This is the body of a wall box that joins four solar strings. It carries a row of devices and every cable entry.
- Datum: centre of the back; x right, y up, z out from the wall.
- Device rail: 248 x 35 x 7.5 mm, middle at y -10.5, back at z 15, 5.3 x 15 mm fixing slots at x ±112.5.
- Through the bottom face: M12 connectors with 18.8 mm flanges at x -80, -54, 20.5 and 46.5, each at z 24 and 56; PG9 glands (15.2 mm) at x -31.5, -4 and 77, z 40.
- Cover: screws at x ±126, y ±75.5, z 82, and an unbroken rim for its gasket.
- Wall screws: x ±95, y ±76, under sealing caps.
- At most 320 mm wide, 280 high, 125 deep.
- Carries 1.4 kg; together under 2.5 kg.
- Outdoors, -20 to 40 °C, IP65 with cover. 500 V inside, so self-extinguishing.
- 20,000 a year.

The body may weigh 1.1 kg and must insulate 500 V. I mould it in PC-ABS V0 with 3 mm walls: 0.14 m² x 3 mm x 1.15 g/cm³ is about 0.5 kg, and it needs no earthing. In 1.2 mm steel that area would weigh 1.3 kg.

The side walls are 60 mm deep. The front connectors' flanges reach z 65.4, so the bottom wall rises to 80 mm, and the top wall has the same shape. A tongue 1.6 mm thick and 3 mm high runs round the rim into the gasket.

The walls have 1 degree of draft. The eleven entries lie across the mould's pull, so they are drilled afterwards, at 12.3 and 15.5 mm. The 12 mm cover posts are cored from behind to about 2.2 mm of wall, which limits sink marks.

A frame locates each rail end over a screw boss and a bearer. The wall slots are knock-outs with a 1 mm web, so unused ones stay closed.

The model, in build123d:

```python
"""Base."""

from math import radians, tan
from build123d import *

CUT = Mode.SUBTRACT
DRAFT = 0.5
BOX_W, BOX_H, BOX_R, BOX_WALL, BOX_DRAFT = 280, 242, 11, 3, 1
SIDE_DEPTH, END_DEPTH = 60, 80  # rim of the side walls, and of the raised top and bottom walls
RISE_FROM, RISE_TO = 125, 93
TONGUE_T, TONGUE_H = 1.6, 3
POST_X, POST_Y, POST_STEP, POST_TOP, POST_RIB = 126, 75.5, 60, 82, 53
WALL_SLOT_X, WALL_SLOT_Y, RING_D, RING_TOP = 95, 76, 24, 11
BOSS_Y, BOSS_D, LOW_BOSS_TOP, HIGH_BOSS_X, HIGH_BOSS_TOP = 96, 7.8, 13, 110.5, 38
ANGLE_X, ANGLE_Y, ANGLE_LEG, ANGLE_TOP = 120.5, 102.5, 11.5, 15
WALL_CLIP_TOP = 30
EJECTOR_MARKS = [(47.5, 110), (47.5, -110), (47.5, 38), (128, 38), (128, -38), (130, 111), (130, -111), (110, -96)]
RAIL_L = 248
RAIL_W = 35
RAIL_H = 7.5
RAIL_Y, RAIL_BACK, RAIL_SCREW_X, RAIL_SCREW_L = -10.5, 15, 117.5, 13
RAIL_FACE = RAIL_BACK + RAIL_H
PITCH = 18
PLUS_X, MINUS_X, ROWS, GLAND_X, GLAND_ROW = (-80, -54), (20.5, 46.5), (24, 56), (-31.5, -4, 77), 40
STEM_HOLE = 12.3
GLAND_HOLE = 15.5


def outline(*points, mode=Mode.ADD):
    anticlockwise = sum(a[0] * b[1] - a[1] * b[0] for a, b in zip(points, points[1:] + points[:1])) > 0
    Polygon(*(points if anticlockwise else points[::-1]), align=None, mode=mode)


def rect(x0, x1, y0, y1, mode=Mode.ADD):
    outline((x0, y0), (x1, y0), (x1, y1), (x0, y1), mode=mode)


def both_ends(x0, x1, y0, y1, mode=Mode.ADD):
    for s in (1, -1):
        rect(s * x0, s * x1, y0, y1, mode)


def mirrored(*points):
    return [(s * x, y) for x, y in points for s in (1, -1)]


def level(z):
    return Plane.XY.offset(z)


def drafted(sketch, amount, taper=DRAFT, both=False, mode=Mode.ADD):
    """A sketch extruded so that it narrows away from its plane."""
    solids = []
    for face in sketch.sketch.faces():
        for way in [face.normal_at() * a for a in (amount, -amount)[:1 + both]]:
            solid = Solid.extrude(face, way)
            sides = [side for side in solid.faces() if abs(side.normal_at().dot(way)) < 1e-6]
            solids.append(solid.draft(sides, Plane(face.center(), z_dir=way), taper) if taper else solid)
    add(solids, mode=mode)
    if part := sketch.builder_parent:  # the sketch is used up
        part.pending_faces, part.pending_face_planes = [], []


def pins(plane, points, d, height, mode=Mode.ADD, taper=DRAFT):
    """Round bosses or holes that narrow away from the plane."""
    with BuildSketch(plane) as circles:
        with Locations(points):
            Circle(d / 2)
    drafted(circles, height, taper=taper, mode=mode)


def above_rim(lift=0):
    """All that lies in front of the rim, which sweeps up along the top and bottom walls."""
    with BuildPart(mode=Mode.PRIVATE) as space:
        with BuildSketch(Plane.XZ):
            with BuildLine():
                foot, crest = (RISE_FROM, SIDE_DEPTH + lift), (RISE_TO, END_DEPTH + lift)
                middle = (Vector(foot) + Vector(crest)) / 2
                TangentArc(foot, middle, tangent=(-1, 0))
                TangentArc(crest, middle, tangent=(1, 0))
                Polyline(crest, (0, crest[1]), (0, BOX_W), (BOX_W, BOX_W), (BOX_W, foot[1]), foot)
            make_face()
            mirror(about=Plane.YZ)
        extrude(amount=BOX_H, both=True)
    return space.part


def entry(x, depth):
    """A hole in the drafted bottom wall, in the base's coordinates."""
    return Pos(x, -BOX_H / 2 - depth * tan(radians(BOX_DRAFT)), depth) * Rot(90 + BOX_DRAFT, 0, 0)


PLUS, MINUS = ([entry(x, row) for x in xs for row in ROWS] for xs in (PLUS_X, MINUS_X))
GLANDS = [entry(x, GLAND_ROW) * Rot(0, 0, 30) for x in GLAND_X]
drilled = True

floor, inner_x = level(BOX_WALL), BOX_W / 2 - BOX_WALL
posts = mirrored((POST_X, POST_Y), (POST_X, -POST_Y))
wall_slots = mirrored((WALL_SLOT_X, WALL_SLOT_Y), (WALL_SLOT_X, -WALL_SLOT_Y))
with BuildPart() as base:
    for inset, lift in ((0, 0), (BOX_WALL - TONGUE_T, TONGUE_H)):  # wall, then the tongue for the cover's gasket
        with BuildSketch() as sketch:
            RectangleRounded(BOX_W - 2 * inset, BOX_H - 2 * inset, BOX_R - inset)
        drafted(sketch, END_DEPTH + 2 * TONGUE_H, taper=-BOX_DRAFT)
        add(above_rim(lift), mode=CUT)
    fillet(base.faces().sort_by(Axis.Z)[0].edges(), BOX_WALL)
    inset = BOX_WALL * (1 - tan(radians(BOX_DRAFT)))
    with BuildSketch(floor) as sketch:
        RectangleRounded(BOX_W - 2 * inset, BOX_H - 2 * inset, BOX_R - inset)
    drafted(sketch, END_DEPTH + TONGUE_H, taper=-BOX_DRAFT, mode=CUT)
    fillet(base.faces().filter_by(Plane.XY).sort_by(Axis.Z)[1].edges(), 0.8)
    # cover posts, tied to the side walls
    pins(floor, posts, 12, POST_STEP - BOX_WALL)
    pins(level(POST_STEP), posts, 9, POST_TOP - POST_STEP)
    with BuildSketch(floor) as sketch:
        for y in (POST_Y, -POST_Y):
            both_ends(POST_X, inner_x + 2, y - 1.3, y + 1.3)
    drafted(sketch, POST_RIB - BOX_WALL)
    pins(level(POST_TOP), posts, 3.4, POST_STEP - POST_TOP, CUT)
    pins(Plane.XY, posts, 7.6, POST_STEP - 2.5, CUT)  # cored from behind
    # rings for the sealing caps of the wall screws, round knock-out slots
    pins(floor, wall_slots, RING_D, RING_TOP - BOX_WALL)
    pins(level(RING_TOP), wall_slots, RING_D - 3.4, BOX_WALL - RING_TOP, CUT)
    with BuildSketch(floor):
        with Locations(wall_slots):
            SlotOverall(11.5, 5.4)
            SlotOverall(9.5, 3.4, mode=CUT)
    extrude(amount=-2, mode=CUT)
    # spare bosses and wall clips for terminal bars
    for points, top in ((mirrored((WALL_SLOT_X, BOSS_Y), (WALL_SLOT_X, -BOSS_Y)), LOW_BOSS_TOP), (mirrored((HIGH_BOSS_X, BOSS_Y)), HIGH_BOSS_TOP)):
        pins(floor, points, BOSS_D, top - BOX_WALL)
        pins(level(top), points, 2.5, -10, CUT)
    pins(Plane.XY, points, 4.2, HIGH_BOSS_TOP - 12, CUT)  # cored from behind
    with BuildSketch(level(WALL_CLIP_TOP)) as sketch:
        both_ends(inner_x - 3.6, inner_x - 2, 85, 94.5)
        both_ends(inner_x - 3.6, inner_x + 1.5, 85, 86.6)
        both_ends(inner_x - 2, inner_x + 1.5, 97.6, 99.2)
    drafted(sketch, BOX_WALL - WALL_CLIP_TOP, taper=-DRAFT)
    # corner angles
    for plane, width, mode in ((floor, 5.2, Mode.ADD), (Plane.XY, 2, CUT)):  # cored from behind
        with BuildSketch(plane.offset(ANGLE_TOP - BOX_WALL)) as sketch:
            corner = (ANGLE_X, ANGLE_Y)
            SlotCenterPoint((ANGLE_X + ANGLE_LEG / 2, ANGLE_Y), corner, width)
            SlotCenterPoint((ANGLE_X, ANGLE_Y + ANGLE_LEG / 2), corner, width)
            mirror(about=Plane.YZ)
            mirror(about=Plane.XZ)
        drafted(sketch, BOX_WALL - ANGLE_TOP, taper=-DRAFT, mode=mode)
    # rail seats: a frame round each end, a screw boss and a bearer
    with BuildSketch(level(RAIL_FACE)) as sketch:
        both_ends(6 * PITCH + 1, RAIL_L / 2 + 2.8, RAIL_Y - 19.8, RAIL_Y + 19.8)
        both_ends(6 * PITCH, RAIL_L / 2 + 0.6, RAIL_Y - 17.9, RAIL_Y + 17.9, CUT)
    drafted(sketch, BOX_WALL - RAIL_FACE, taper=-DRAFT)
    with BuildSketch(floor) as sketch:
        with Locations((0, RAIL_Y)), GridLocations(RAIL_SCREW_X, 0, 3, 1):
            Rectangle(1.8, RAIL_W + 2)
    drafted(sketch, RAIL_BACK - BOX_WALL)
    pins(floor, mirrored((RAIL_SCREW_X, RAIL_Y)), 9, RAIL_BACK - BOX_WALL)
    pins(level(RAIL_BACK), mirrored((RAIL_SCREW_X, RAIL_Y)), 3.4, -RAIL_SCREW_L, CUT)
    pins(floor, mirrored(*EJECTOR_MARKS), 10.5, -0.2, CUT, 0)
    for places, d in ((PLUS + MINUS, STEM_HOLE), (GLANDS, GLAND_HOLE)) if drilled else ():
        with Locations(places):
            Cylinder(d / 2, 3 * BOX_WALL, mode=CUT)

result = base.part
```
